A table for window sashes has idle rollers that people push the work across by hand. Each roller turns on a fixed axle, which is your part. We need 660 a year.

The axle spans two sheet brackets whose inner faces are 1,412 mm apart. Each bracket has one 6.6 mm hole on the roller's axis. Measured from either bracket face, a loose spacer fills the first 7.6 mm, and a ball bearing of 12 mm bore and 10 mm width sits from 8 to 18 mm. The bearings must slide on by hand at assembly. The roller's tube has a bore of 39 mm.

At worst one roller carries 750 N, shared by its two bearings. The axle must not turn, and it also ties the brackets together. The room is dry but dusty.

The bearings' bore sets the diameter, so the axle is bright drawn bar of 12 mm, h9. The bar is S235, sawn to 1,412 mm and zinc plated, at most 8 µm thick.

On the plain bar, the inner rings might not slide on by hand. The bar can measure a full 12.000 mm, the zinc adds up to 0.016 mm, and a bearing's bore can be as small as 11.992 mm, which would leave the ring up to 0.024 mm too tight. So before plating, the last 20 mm at each end are polished to between 11.95 and 11.97 mm; no turning is needed. Plated, they measure at most 11.986 mm, which leaves the tightest ring 0.006 mm of play. The model shows these ends at 11.96 mm.

Each end is tapped M6, 12 mm deep. A screw through the bracket's hole pulls the bracket against the end face, which stops the axle from turning and fixes the distance between the brackets.

Each bearing puts 375 N on the axle, 13 mm from the bracket. That is 4.9 N m, on a section weakened by the tapping drill to about 163 mm³, or 30 N/mm².

Strength is ample, but a bar this long and slim does bend. It sags about 2 mm under its own weight and up to 6 mm more under full load, still inside the tube's bore, and tilts the inner rings by about 1°. That costs bearing life, which I accept at hand speed.

CAD program (CadQuery, mm):

```python
"""Roller axle."""

import cadquery as cq

PITCH = {6: 1}
AXLE_D = 12
AXLE_LENGTH = 1412
SEAT_D, SEAT_LENGTH = 11.96, 20  # both ends, polished to 11.95 to 11.97 before plating


def tapped(m, depth):
    """Blind threads, drilled three pitches deeper."""
    core, end = (m - PITCH[m]) / 2, depth + 3 * PITCH[m]
    return (
        cq.Workplane("XZ")
        .polyline([(0, 0), (m / 2, 0), (m / 2, depth), (core, depth), (core, end), (0, end + 0.6 * core)])
        .close()
        .revolve(360, (0, 0, 0), (0, 1, 0))
    )


def make_roller_axle():
    thread = tapped(6, 12)
    axle = (
        cq.Workplane("XY")
        .circle(AXLE_D / 2)
        .extrude(AXLE_LENGTH)  # bright bar h9
        .cut(thread)
        .cut(thread.mirror("XY").translate((0, 0, AXLE_LENGTH)))
    )
    for z in (0, AXLE_LENGTH - SEAT_LENGTH):  # the inner rings slide on over the polished ends
        axle = axle.cut(
            cq.Workplane("XY", origin=(0, 0, z)).circle(AXLE_D).circle(SEAT_D / 2).extrude(SEAT_LENGTH)
        )
    return axle


result = make_roller_axle()
```
